A hinge pin is wanted for the middle joint of each digit of a child's prosthetic hand. It must go in by hand from one side and stay in.

Measure from the fork's face on the entry side. The fork is 10.4 mm wide: a cheek to 2.2 mm, a 6 mm slot, and a second cheek from 8.2 mm. The seat is 5 mm round, with a flat 1.9 mm off the axis. The entry pocket is 6.2 × 4.6 mm and 1 mm deep. In the far cheek a lip ends at 9 mm; it fills the seat from 0.8 mm to one side of the axis outward, and from 0.6 mm off the axis toward the flat.

Between the cheeks a link with a 5.2 mm wide tongue and a 5.2 mm bore turns 85° on the pin, and presses on it with up to 120 N. Nothing may stand out on the far side. Dry running, 0 to 35 °C. Five per hand, 200 a year.

A snap prong that also carried the link would bend whenever the digit pulled, so I separate the two jobs. The pin is a 4.8 mm round with a flat, hollowed into an arch. One prong runs free between its legs and only holds the pin in.

The link's 120 N, spread over 5.2 mm in a 6 mm slot, bends the arch by 102 N mm. With a section modulus of 5.7 mm³ that is 18 MPa. One leg stops short of the far cheek to make room for the lip; that end should be tested.

The prong is 1.1 mm thick and 9 mm long, and its barb catches 0.5 mm. Going in, it gives about 0.4 mm, at roughly 1% strain, once.

It is printed solid in PLA, lying on the flat, so the prong bends along the layers and no support is needed. The head is 5.8 mm wide and stands 0.4 mm proud; the far end lies 0.2 mm below the fork's face.

The part in CadQuery (millimetres):

```python
"""Finger pin. Along X from the face of its head, lying on its flat: an arch over the prong, whose barb stands out toward +Y behind the short leg."""

import math
import cadquery as cq

DIGIT_W = 10.4
GAP = 0.4  # between faces that move
LEAD = 0.3  # lead-in of bores and pins
END_PLAY = 0.1
PIN_D, PIN_FLAT = 4.8, 1.8  # printed lying on one flat, this far from the axis, which also keys it one way round
HEAD_L = 1.4
FINGER_HEAD_W = 5.8
FINGER_HEAD_R = 1.1
HEAD_PROUD, END_SUNK = 0.4, 0.2  # a finger pin, against the flanks of its fork
FINGER_PIN_L = DIGIT_W + HEAD_PROUD - END_SUNK
PRONG_L = 9
CROWN_SLOPE = 40
CATCH, BARB_L, BARB_LAND, BARB_PLAY = 0.5, 1, 0.4, 0.2
LEG_SPAN, LEG_TOP, LEG_HAUNCH = 2.2, 0.6, 0.4  # the slot between the legs; its roof is measured from the pin's axis
FINGER_PRONG_Y, FINGER_PRONG_TOP = (-0.5, 0.6), 0
FINGER_LIP_Y, FINGER_LIP_TOP = FINGER_PRONG_Y[1] + BARB_PLAY, -0.6  # the lip stands in the last hole, where one leg is cut short
TONGUE_W = 5.2
SLOT_W = TONGUE_W + 2 * GAP


def tan(degrees):
    return math.tan(math.radians(degrees))


def pin_shank(d, flat, length):
    """A round along X, with a flat underneath."""
    below = cq.Workplane("XY", origin=(0, 0, -flat - d)).box(length, d, d, centered=(False, True, False))
    return cq.Workplane("YZ").circle(d / 2).extrude(length).faces(">X").chamfer(LEAD).cut(below)


def pin_head(d, flat, width, radius):
    """A head as thick as its shank."""
    return (
        cq.Workplane("XY", origin=(0, 0, -flat))
        .box(HEAD_L, width, d / 2 + flat, centered=(False, True, False))
        .edges("|X")
        .fillet(radius)
    )


length = FINGER_PIN_L
root, barb = length - PRONG_L, length - BARB_L
leg_end = HEAD_PROUD + (DIGIT_W + SLOT_W) / 2 - BARB_PLAY
inner, back = FINGER_PRONG_Y
crest = FINGER_LIP_Y + CATCH

slot = (
    cq.Workplane("XY", origin=(root, 0, LEG_TOP - PIN_D))
    .box(PRONG_L, LEG_SPAN, PIN_D, centered=(False, True, False))
    .edges("|X and >Z")
    .chamfer(LEG_HAUNCH)
)

# one leg ends before the lip, and leans out over it into the fork's cheek
knee = FINGER_LIP_TOP + BARB_PLAY
leg_cut = (
    cq.Workplane("XZ")
    .workplane(offset=LEG_SPAN / 2 - LEG_HAUNCH)
    .polyline([
        (leg_end, -PIN_D),
        (length, -PIN_D),
        (length, knee + (length - leg_end) * tan(CROWN_SLOPE)),
        (leg_end, knee),
    ])
    .close()
    .extrude(-PIN_D)
)

prong = (
    cq.Workplane("XY")
    .workplane(offset=-PIN_FLAT)
    .polyline([
        (root, inner - LEAD),
        (root + LEAD, inner),
        (length, inner),
        (length, FINGER_LIP_Y - END_PLAY),
        (barb + BARB_LAND, crest),
        (barb, crest),
        (barb, back),
        (root + LEAD, back),
        (root, back + LEAD),
    ])
    .close()
    .extrude(PIN_FLAT + FINGER_PRONG_TOP)
)

result = (
    pin_shank(PIN_D, PIN_FLAT, length)
    .cut(slot)
    .cut(leg_cut)
    .union(prong)
    .union(pin_head(PIN_D, PIN_FLAT, FINGER_HEAD_W, FINGER_HEAD_R))
)
```
